The window of a subsea lamp is kept in place by a ring at its front. Design that ring.

- Datum: the front face of the outer gasket; distances run backward.
- Glass and gasket are 52 mm across. The gasket is of nylon, 1 mm thick and 40 mm inside, and must not be turned to pieces in use.
- The aluminium lamp body ends at 0.5 mm. It has an external thread M62 × 1 down to 14 mm, and a shoulder 66 mm across at 18 mm.
- The sea presses the glass inward, so the ring only holds it at the surface and in handling.
- It should shade the wide beam as little as possible, and have no sharp edge toward divers' hands.
- Sea water to 500 m; opened on deck for service.
- Yearly need: 40.

Since the sea seats the glass, a thin lip is enough. It overlaps the glass by 2 mm all round and is 5 mm thick. Its opening starts at 48 mm and flares to 53 mm at the front, which lets light out at a wide angle.

The ring is turned from 6061 tube, the same metal as the body, so the joint makes no galvanic pair. Both are anodised, and the thread is greased at each service, so that salt doesn't seize it. It is 68 mm across, which leaves 3 mm over the thread, and 22 mm long. With the lip on the gasket, 0.5 mm is left between lip and body end, and 1 mm between the ring's rear end and the body's shoulder, so it tightens on the gasket first.

The M62 × 1 thread engages over 11 mm. A relief in front of it lets the tool run out, and a wider mouth behind it guides the ring on straight. The outer front edge is rounded to 2.5 mm for the hands. The opening's two edges are rounded to 0.3 mm. Left sharp, the one at 53 mm in front would meet the hands, and the one at 48 mm would scrape the nylon gasket as the lip turns on it. Of the lip's 2 mm, 1.7 mm still bears flat on the gasket.

The part in FreeCAD (millimetres):

```python
"""Side lamp bezel. z runs forward; the brief's datum, the front face of the outer gasket, is at z = 12."""

import FreeCAD as App
import Part
from FreeCAD import Vector
from math import sin, tan

LEAD = 0.5  # lead-in chamfer
EDGE_BREAK = 0.3  # radius on the opening's edges, toward the hands and on the gasket
LAMP_NOSE = 12
LAMP_RIM = 5
SMALL_WINDOW = 52
SIDE_D = 68
BEZEL_LIP = 5
BEZEL_SKIRT = 5
Z = Vector(0, 0, 1)


def outline(points):
    """A face through the points; a third number rounds that corner."""
    corners = [Vector(p[0], 0, p[1]) for p in points]
    starts, arcs, ends = [], [], []
    for i, p in enumerate(points):
        corner = corners[i]
        start = end = corner
        arc = None
        if len(p) > 2:
            radius = p[2]
            back = (corners[i - 1] - corner).normalize()
            ahead = (corners[(i + 1) % len(corners)] - corner).normalize()
            half = back.getAngle(ahead) / 2
            start = corner + back * (radius / tan(half))
            end = corner + ahead * (radius / tan(half))
            middle = corner + (back + ahead).normalize() * (radius / sin(half) - radius)
            arc = Part.Arc(start, middle, end).toShape()
        starts.append(start)
        arcs.append(arc)
        ends.append(end)

    edges = []
    for i in range(len(points)):
        edges.append(Part.makeLine(ends[i - 1], starts[i]))
        if arcs[i]:
            edges.append(arcs[i])
    return Part.Face(Part.Wire(edges))


def half_section(points):
    """The half section of a round piece, from (diameter, z) or (diameter, z, corner radius)."""
    return outline([(p[0] / 2, *p[1:]) for p in points])


def lamp_thread(window):
    return window + 2 * LAMP_RIM


window = SMALL_WINDOW
outside = SIDE_D
lip = BEZEL_LIP
skirt = BEZEL_SKIRT
eye = SMALL_WINDOW - 4

thread, front = lamp_thread(window), LAMP_NOSE + lip
inside = [
    (eye + lip, front, EDGE_BREAK),
    (eye, LAMP_NOSE + 1),
    (eye, LAMP_NOSE, EDGE_BREAK),
    (thread + 0.4, LAMP_NOSE),
    (thread + 0.4, LAMP_NOSE - 3),
    (thread, LAMP_NOSE - 3),
    (thread, -2),
    (thread + 1, -2),
    (thread + 1, -skirt),
]
profile = half_section([(outside - 1, -skirt), (outside, LEAD - skirt), (outside, front, lip / 2), *inside])
ring = profile.revolve(Vector(0, 0, 0), Z, 360)

result = ring
Part.show(result)
```
